Inside a chiller's bath, a pump shaft turns clockwise seen from above at up to 3,200 rpm and carries two of these wheels, 4,000 a year in all. One works in a spiral chamber 11 mm high, whose nearest wall is 25.8 mm from the axis; the other works in the open bath above a plate. Both draw liquid from below through a 24 mm eye, and should run 1 mm clear of floor and roof. The shaft's seat is 7.95 mm across with a flat 3 mm from the axis, and the wheels are clamped endwise. The seat starts 2 mm above the lower wheel's underside; below it the shaft is a 6 mm thread. The wheel must give at least 0.25 bar in water or water-glycol, from -20 °C to room temperature. Its material must also stand ethanol, and liquid at up to 80 °C. The 30 W motor gives at most 0.09 N m.

Head comes from tip speed. At 50 mm and 3,200 rpm the tip runs at 8.4 m/s, and half of density times speed squared is 0.35 bar, which leaves some for losses. The true head is to be tested.

The wheel is 9 mm high, which leaves 1 mm above and below in the chamber. A 2 mm disc on top carries six vanes, 1.8 mm thick and curved back against the turn. They start about 9 mm out, which leaves room for the inflow round the wheel's 11.8 mm hub. The underside is open, so a plain two-part mould releases it, with 1 degree of draft on the vanes.

PEEK stands ethanol and 80 °C, and takes up little water, so the running gaps hold. The bore is 8.1 mm at the underside, with a matching flat, and widens upward with 0.5 degrees of draft. So the shaft's flat bears only near the lower end of its seat: 2 mm up in the lower wheel, and at the underside in the upper. At 0.09 N m the flat's edge, 2.6 mm off centre, carries about 35 N. PEEK bears some 80 MPa even at 80 °C, so about 0.4 mm² is enough, and the edge has that once it has bedded in by less than 0.02 mm.

The model, in CadQuery:

```python
"""Impeller."""

import math

import cadquery as cq

DRAFT = 1
PUMP_WALL = 2
IMPELLER_D = 50
IMPELLER_H = 9
SHAFT_D = 12
SEAT_D = 8
SEAT_FLAT = 3

disc = IMPELLER_H - PUMP_WALL

# curved back against the turn
spine = cq.Edge.makeThreePointArc(cq.Vector(10, 0), cq.Vector(16.5, 5), cq.Vector(19.5, 13.5))


def beside(t, along, across):
    """A point off the vane's centre line, along it and to its left."""
    tangent = spine.tangentAt(t)
    left = cq.Vector(-tangent.y, tangent.x, 0)
    point = spine.positionAt(t) + tangent * along + left * across
    return (point.x, point.y)


def section(z, half):
    """The vane's outline at a height, from half its thickness."""
    return (
        cq.Workplane("XY", origin=(0, 0, z))
        .moveTo(*beside(0, 0, -half))
        .threePointArc(beside(0.5, 0, -half), beside(1, 0, -half))
        .threePointArc(beside(1, half, 0), beside(1, 0, half))
        .threePointArc(beside(0.5, 0, half), beside(0, 0, half))
        .threePointArc(beside(0, -half, 0), beside(0, 0, -half))
        .close()
        .val()
    )


root = 1.8 / 2
tip = root - disc * math.tan(math.radians(DRAFT))
vane = cq.Workplane(obj=cq.Solid.makeLoft([section(0, tip), section(disc, root)], True))

outline = [(0, 0), (SHAFT_D - 0.2, 0), (SHAFT_D, disc), (IMPELLER_D, disc), (IMPELLER_D, IMPELLER_H), (0, IMPELLER_H)]
impeller = (
    cq.Workplane("XZ")
    .polyline([(d / 2, z) for d, z in outline])
    .close()
    .revolve(360, (0, 0, 0), (0, 1, 0))
)
for i in range(6):
    impeller = impeller.union(vane.rotate((0, 0, 0), (0, 0, 1), 60 * i))

# the bore has a flat for the torque
r0 = SEAT_D / 2 + 0.05
x0 = SEAT_FLAT + 0.05
y0 = math.sqrt(r0**2 - x0**2)
growth = IMPELLER_H * math.tan(math.radians(0.5))
r1 = r0 + growth
x1 = x0 + growth
y1 = math.sqrt(r1**2 - x1**2)
bore = (
    cq.Workplane("XY")
    .moveTo(x0, y0)
    .threePointArc((-r0, 0), (x0, -y0))
    .close()
    .workplane(offset=IMPELLER_H)
    .moveTo(x1, y1)
    .threePointArc((-r1, 0), (x1, -y1))
    .close()
    .loft(combine=False)
)

result = impeller.cut(bore)
```
